This is the bottom half of a 75 kW gear reducer's casing. Measure x across and y along from the middle of the input axis, which lies in the top face. Bearings of 90, 125 and 180 mm outside diameter lie half in it at y 0, 140 and 340, their outer faces at x ±108.5, under covers that seat at x ±120. Wheels of 218 and 321 mm turn at y 140 and 340 in splash oil, which stands 42 mm below the axes and barely reaches the input bearings. The upper half is held by M14 bolts at x ±97, y −70, 62, 228 and 452. The bed lies 215 mm below the axes, with M20 anchors at x ±149, y −42, 217 and 476. A water-fed oil cooler, 56 mm across its fins, screws into the end wall at y 534 by an M60 × 2 thread, at x 50 and 152 mm below the axes, and reaches through the sump to y 25. Starting peaks bring 62 kN at the teeth and 8.5 kN m on the bed. We build 400 a year.

The piece needs deep bosses, a sump and feet in one stiff body, and 400 a year pays for a pattern, so it is sand cast in grey iron. It is cast on its side so that the foot rails draw. The side walls are about 11 mm thick and lean in 3° toward the foot. The floor is 18 mm thick in line with the anchors, and its top lies 36 mm under the larger wheel.

Bands 46 mm deep run along the joint between the bearing bosses, because the M14 threads go 30 mm down and their drilled holes 36 mm. The bearing seats are bored with the upper half bolted on, so both halves share one true circle. An 8 × 8 mm gutter in the top face catches oil from the walls and leads it to the outer ends of the input bearings. The soles are relieved by up to 6 mm between the anchors, so the casting stands on the places that are bolted down.

The part in CadQuery (millimetres):

```python
"""Lower housing."""

import math
import cadquery as cq

SHAFT_HEIGHT = 215
STAGE_1, STAGE_2 = 140, 200
Y_IN, Y_MID, Y_OUT = 0, STAGE_1, STAGE_1 + STAGE_2
METRIC = {10: (1.5, 11), 12: (1.75, 13.5), 14: (2, 15.5)}  # pitch, clearance hole
SIDE, FACE = 118, 120  # half widths over the walls and over the milled cover faces
FRONT, BACK = -100, 534  # end walls
MIDDLE = (FRONT + BACK) / 2
OVERHANG, FLANGE_R, GUSSET_W = 30, 45, 36  # end flanges
WALL, CHEEK = 10, 69  # CHEEK: half the room between the bearing bosses
DRAFT, BLEND_R, EDGE_BREAK = 2, 3, 0.5
PAD_BEVEL, ANCHOR_BEVEL = 1, 1.5  # cast on, so that the milled cover faces and anchor seats end in no square edge
SPOT_D, SPOT_FACE = 26, 1.5  # under the joint's bolts and nuts
LONG_D = 14
FLANGE_D = 12
DOWEL_D = 10
LONG_BOLTS = [(s * 97, y) for s in (1, -1) for y in (-70, 62, 228, 452)]
FLANGE_BOLTS = [(s * 43, y) for s in (1, -1) for y in (FRONT - 16, BACK + 16)]
JACK_SCREWS = [(98, FRONT - 5), (-98, BACK + 5)]
DOWELS = [(-x, y) for x, y in JACK_SCREWS]
LOWER_FLANGE, CORNER_R, COVE_R, TAPER = 20, 22, 16, 3  # TAPER: the side walls lean in toward the foot
FLOOR, BAND = 18, 46  # the sump's floor, and the depth of the band that the long bolts screw into
FOOT, FOOT_ROOT, FOOT_SLOPE, FOOT_R = 173, 39, 16, 22  # half width, height at the wall, degrees, corners
ANCHOR_X, ANCHOR_D, ANCHOR_H, ANCHOR_R = 149, 22, 37, 23  # for M20 anchor bolts
ANCHORS = [(s * ANCHOR_X, MIDDLE + k * 259) for s in (1, -1) for k in (-1, 0, 1)]
RELIEF_Y, RELIEF_L, RELIEF_H = 130, 176, 6  # between the soles
PAD_W, PAD_H, PAD_T = 138, 136, 4
HOOK_X, HOOK_T, HOOK_TIP, HOOK_H, HOOK_R = 82, 20, 16, 54, 8
DRAIN_D, DRAIN_SPOT, DRAIN_Z = 20, 30, FLOOR + 12 - SHAFT_HEIGHT
COOLER_X = 50
COOLER_Z = -152
COOLER_D = 60
COOLER_BOSS, COOLER_BOSS_H, COOLER_SPOT = 88, 10, 72
GUTTER_W, GUTTER_DEPTH, GUTTER_R = 8, 8, 3.5
GUTTER_X, GUTTER_Y, DUCT_X, DUCT_Y = CHEEK + 7, FRONT + WALL - 7, 107, -53
GUTTER = [(0, GUTTER_Y), (GUTTER_X, GUTTER_Y), (GUTTER_X, DUCT_Y), (DUCT_X, DUCT_Y), (DUCT_X, DUCT_Y + 10)]
# outer diameters of the bearings
BEARING_IN = 90  # 33210, 114 kN
BEARING_MID = 125  # 33214, 201 kN
BEARING_OUT = 180  # 32024, 242 kN
# covers: y, bearing, outer diameter, screw circle, screw
COVER_IN = (Y_IN, BEARING_IN, 134, 108, 10)
COVER_MID = (Y_MID, BEARING_MID, 170, 146, 10)
COVER_OUT = (Y_OUT, BEARING_OUT, 228, 202, 12)
COVERS = (COVER_IN, COVER_MID, COVER_OUT)
SCREW_ANGLES = (76, 30, 330, 270, 210, 150)  # the top screw stands out of step with the others
BORE_LEAD = 2.5
CHAMFER = 1


def polar(r, angle):
    return r * math.cos(math.radians(angle)), r * math.sin(math.radians(angle))


def on_circle(circle, angles=SCREW_ANGLES):
    return [polar(circle / 2, a) for a in angles]


def cover_seat(y, side):
    """A cover's milled face on the housing, z outward. The far covers are turned over."""
    return cq.Plane((side * FACE, y, 0), (0, 1, 0), (side, 0, 0))


def thread_depth(d):
    """How deep a blind hole in iron is tapped, and how deep it is drilled."""
    pitch, _ = METRIC[d]
    return 2 * d + 2, 2 * d + 2 + 3 * pitch


def block(x0, x1, y0, y1, z0, z1, radius, draft=0):
    """An upright block with round corners, which narrows upward by draft."""
    outline = cq.Sketch().rect(abs(x1 - x0), abs(y1 - y0)).vertices().fillet(radius)
    return cq.Workplane("XY", origin=((x0 + x1) / 2, (y0 + y1) / 2, z0)).placeSketch(outline).extrude(z1 - z0, taper=draft)


def rings(x0, x1):
    """Discs of the covers' size on the three axes, from x0 to x1."""
    discs = cq.Workplane("XY")
    for y, _, od, _, _ in COVERS:
        discs = discs.union(cq.Workplane("YZ", origin=(x0, y, 0)).circle(od / 2).extrude(x1 - x0))
    return discs


def cover_pads():
    """The pads under the covers, from side to side, with bevelled rims."""
    pads = cq.Workplane("XY")
    for y, _, od, _, _ in COVERS:
        half = [(FACE, 0), (FACE, od / 2), (FACE - PAD_BEVEL, od / 2 + PAD_BEVEL)]
        pads = pads.union(
            cq.Workplane("XY", origin=(0, y, 0))
            .polyline(half + [(-x, r) for x, r in half[::-1]])
            .close()
            .revolve(360, (0, 0, 0), (1, 0, 0))
        )
    return pads


def tapped_holes(points, d):
    """Blind threads, down from the points on a workplane."""
    pitch, _ = METRIC[d]
    tapped, drilled = thread_depth(d)
    threads = points.circle(d / 2).extrude(-tapped)
    return threads.union(points.circle((d - pitch) / 2).extrude(-drilled))


def bores():
    """What is cut with the halves bolted together: dowel holes, bearing bores and cover threads."""
    cuts = cq.Workplane("XY").pushPoints(DOWELS).circle(DOWEL_D / 2).extrude(LOWER_FLANGE + 1, both=True)
    for y, bearing, _, circle, screw in COVERS:
        r = bearing / 2
        half = [(FACE, 0), (FACE, r + CHAMFER), (FACE - BORE_LEAD, r), (CHEEK - 2, r), (CHEEK - 2, 0)]
        for side in (1, -1):
            bore = (
                cq.Workplane("XY", origin=(0, y, 0))
                .polyline([(side * px, py) for px, py in half])
                .close()
                .revolve(360, (0, 0, 0), (1, 0, 0))
            )
            screws = cq.Workplane(cover_seat(y, side)).pushPoints(on_circle(circle))
            cuts = cuts.union(bore).union(tapped_holes(screws, screw))
    return cuts


def tub(y0, y1, z0, z1, radius, inset=0):
    """A length of the lower housing, whose sides lean in from the joint."""
    lean = math.tan(math.radians(TAPER))
    return (
        cq.Workplane("XZ", origin=(0, y1, 0))
        .polyline([(s * (SIDE - inset + z * lean), z) for s, z in ((1, z0), (1, z1), (-1, z1), (-1, z0))])
        .close()
        .extrude(y1 - y0)
        .edges("not #Z")
        .fillet(radius)
    )


def foot_plan():
    """The outline of the foot rails, with draft toward their tips, as high as the housing."""
    half, knee = (BACK - FRONT) / 2 + 1.5, HOOK_X
    quarter = [(knee, half), (FOOT, half - (FOOT - knee) * math.tan(math.radians(DRAFT)))]
    side = quarter + [(x, -y) for x, y in quarter[::-1]]
    return (
        cq.Workplane("XY", origin=(0, MIDDLE, -SHAFT_HEIGHT))
        .polyline(side + [(-x, -y) for x, y in side])
        .close()
        .extrude(SHAFT_HEIGHT)
        .edges("|Z and (<X or >X)")
        .fillet(FOOT_R)
    )


def anchor_boss():
    """Round at the rail's tip, and splayed toward the wall, with a bevel round the seat."""
    low, height = 2 * RELIEF_H, ANCHOR_H - ANCHOR_BEVEL

    def outline(r, z):
        x, y = polar(r, 78)
        dx, dy = polar(46, 78 + 90)
        return (
            cq.Workplane("XY", origin=(0, 0, z - SHAFT_HEIGHT))
            .moveTo(x, -y)
            .threePointArc((r, 0), (x, y))
            .lineTo(x + dx, y + dy)
            .lineTo(x + dx, -y - dy)
            .close()
        )

    spread = (height - low) * math.tan(math.radians(DRAFT))
    boss = outline(ANCHOR_R + spread, low).extrude(height - low, taper=DRAFT)
    return boss.union(outline(ANCHOR_R, height).extrude(ANCHOR_BEVEL, taper=45))


def reliefs():
    """The shallow arches between the soles, drafted toward the middle."""
    outline = (
        cq.Sketch()
        .rarray(2 * RELIEF_Y, 1, 2, 1)
        .rect(RELIEF_L, 4 * RELIEF_H)
        .reset()
        .vertices()
        .fillet(RELIEF_H - 1)
    )
    arches = cq.Workplane("XY")
    for s in (1, -1):
        plane = cq.Plane((s * (FOOT + 1), MIDDLE, -SHAFT_HEIGHT - RELIEF_H), (0, 1, 0), (-s, 0, 0))
        arches = arches.union(cq.Workplane(plane).placeSketch(outline).extrude(FOOT + 1, taper=1))
    return arches


def hooks():
    """Two tapered lifting hooks, blended into the flange above them."""
    side = [(HOOK_T, -1), (HOOK_T, -LOWER_FLANGE), (HOOK_T / 2, -LOWER_FLANGE), (HOOK_TIP / 2, -HOOK_H)]
    slot = (
        cq.Workplane("YZ", origin=(0, FRONT - HOOK_R - 1, -HOOK_H))
        .slot2D(4 * HOOK_R, 2 * HOOK_R, 90)
        .extrude(SIDE, both=True)
    )
    return (
        cq.Workplane("XZ", origin=(HOOK_X, FRONT + 3, 0))
        .polyline(side + [(-x, z) for x, z in side[::-1]])
        .close()
        .extrude(OVERHANG + 3)
        .edges("|Y")
        .filter(lambda e: abs(e.Center().x - HOOK_X) < HOOK_T - 1)
        .fillet(BLEND_R + 1)
        .mirror("YZ", union=True)
        .intersect(tub(FRONT - OVERHANG + 1, BACK, -HOOK_H - 1, 0, FLANGE_R, 1))
        .cut(slot)
    )


def lower_outside():
    sole, rise = -SHAFT_HEIGHT, math.tan(math.radians(FOOT_SLOPE))

    # a sloping skirt round the walls, trimmed to the rails
    waist, reach = SIDE + (sole + FOOT_ROOT) * math.tan(math.radians(TAPER)), 80
    plan = (-waist - reach, waist + reach, FRONT - reach, BACK + reach)
    rim = sole + FOOT_ROOT - reach * rise
    foot = (
        block(*plan, sole, rim, CORNER_R + reach)
        .union(block(*plan, rim, rim + (reach + 5) * rise, CORNER_R + reach, 90 - FOOT_SLOPE))
        .union(tub(FRONT, BACK, sole + 1, 0, CORNER_R))
        .edges()
        .filter(lambda e: abs(e.Center().z - sole - FOOT_ROOT) < 2)
        .fillet(COVE_R)
        .intersect(foot_plan())
    )
    # the upper rim of the rails' upright faces
    foot = (
        foot.faces()
        .filter(lambda f: f.BoundingBox().zmin < sole + 1)
        .edges()
        .filter(lambda e: e.BoundingBox().zmin > sole + 1)
        .fillet(BLEND_R)
    )

    # name pad, gusset and lifting hooks
    narrow = PAD_W / 2 - PAD_H * math.tan(math.radians(TAPER))
    pad = (
        cq.Workplane("XZ", origin=(0, FRONT + 1, 0))
        .polyline([(-narrow, sole), (narrow, sole), (PAD_W / 2, sole + PAD_H), (-PAD_W / 2, sole + PAD_H)])
        .close()
        .extrude(PAD_T + 1)
        .edges("|Y")
        .edges(">Z")
        .fillet(15)
        .faces("<Y")
        .edges("not <Z")
        .fillet(2)
    )
    gusset = (
        cq.Workplane("YZ")
        .polyline([(FRONT + 1, -1), (FRONT - 22, -1), (FRONT + 1, -76)])
        .close()
        .extrude(GUSSET_W / 2, both=True)
    )
    end = pad.union(gusset).union(hooks())

    body = foot.union(tub(FRONT - OVERHANG, BACK + OVERHANG, -LOWER_FLANGE, 0, FLANGE_R)).union(cover_pads())
    boss = anchor_boss()
    for x, y in ANCHORS:
        body = body.union(boss.rotate((0, 0, 0), (0, 0, 1), 0 if x > 0 else 180).translate((x, y, 0)))
    # the back end repeats the front
    body = body.union(end).union(end.rotate((0, MIDDLE, 0), (0, MIDDLE, 1), 180))

    def gusset_root(e):
        p = e.Center()
        on_wall = min(abs(p.y - FRONT), abs(p.y - BACK)) < 1
        return on_wall and abs(p.x) < GUSSET_W and PAD_H + sole + 1 < p.z < -LOWER_FLANGE - 1

    body = body.edges().filter(gusset_root).fillet(BLEND_R)
    cooler_boss = (
        cq.Workplane("ZX", origin=(COOLER_X, BACK - WALL / 2, COOLER_Z))
        .circle(COOLER_BOSS / 2)
        .extrude(COOLER_BOSS_H + WALL / 2, taper=5)
    )
    above_joint = cq.Workplane("XY", origin=(0, MIDDLE, 0)).rect(2 * BACK, 2 * BACK).extrude(SHAFT_HEIGHT)
    return body.union(cooler_boss).cut(above_joint).cut(reliefs())


def lower_inside():
    """The sump, less the bearing bosses and the bands between them."""
    room = (
        tub(FRONT + WALL, BACK - WALL, FLOOR - SHAFT_HEIGHT, 1, CORNER_R - WALL, WALL + 1)
        .faces("<Z")
        .edges()
        .fillet(WALL)
    )
    bosses = rings(CHEEK, FACE).union(rings(-FACE, -CHEEK))
    for s in (1, -1):
        bosses = bosses.union(block(s * CHEEK, s * FACE, FRONT - 5, BACK + 5, -BAND, 2, 1))
    lowest = -max(od for _, _, od, _, _ in COVERS) / 2

    def boss_root(e):
        """Where bosses and bands meet the walls and each other, but not their edges toward the middle."""
        p = e.Center()
        if p.z > 0 or e.BoundingBox().zmin < lowest - 1:
            return False
        return abs(p.x) > CHEEK + 1 or p.z > -BAND + 1

    return room.cut(bosses).edges().filter(boss_root).fillet(BLEND_R + 1)


def gutter_legs():
    """The straight lengths of both gutters, each as x0, x1, y0, y1."""
    r = GUTTER_W / 2
    return [(s * (xa - r), s * (xb + r), ya - r, yb + r) for s in (1, -1) for (xa, ya), (xb, yb) in zip(GUTTER, GUTTER[1:])]


housing = lower_outside().cut(lower_inside()).cut(bores())
for leg in gutter_legs():
    housing = housing.cut(block(*leg, -GUTTER_DEPTH, 1, GUTTER_R))
housing = housing.cut(tapped_holes(cq.Workplane("XY").pushPoints(LONG_BOLTS), LONG_D))

flange_underside = cq.Workplane(cq.Plane((0, 0, -LOWER_FLANGE), (1, 0, 0), (0, 0, -1)))
_, flange_hole = METRIC[FLANGE_D]
housing = (
    housing.copyWorkplane(flange_underside)
    .pushPoints([(x, -y) for x, y in FLANGE_BOLTS])
    .cboreHole(flange_hole, SPOT_D, SPOT_FACE)
)
housing = (
    housing.copyWorkplane(cq.Workplane("XY", origin=(0, 0, ANCHOR_H - SHAFT_HEIGHT)))
    .pushPoints(ANCHORS)
    .cskHole(ANCHOR_D, ANCHOR_D + 2 * EDGE_BREAK, 90)
)
# drain
housing = housing.copyWorkplane(cq.Workplane("ZX", origin=(0, BACK + PAD_T, DRAIN_Z))).cboreHole(
    DRAIN_D, DRAIN_SPOT, SPOT_FACE, PAD_T + 2 * WALL
)
housing = housing.copyWorkplane(cq.Workplane("ZX", origin=(COOLER_X, BACK + COOLER_BOSS_H, COOLER_Z))).cboreHole(
    COOLER_D, COOLER_SPOT, SPOT_FACE, COOLER_BOSS_H + 2 * WALL
)

result = housing
```
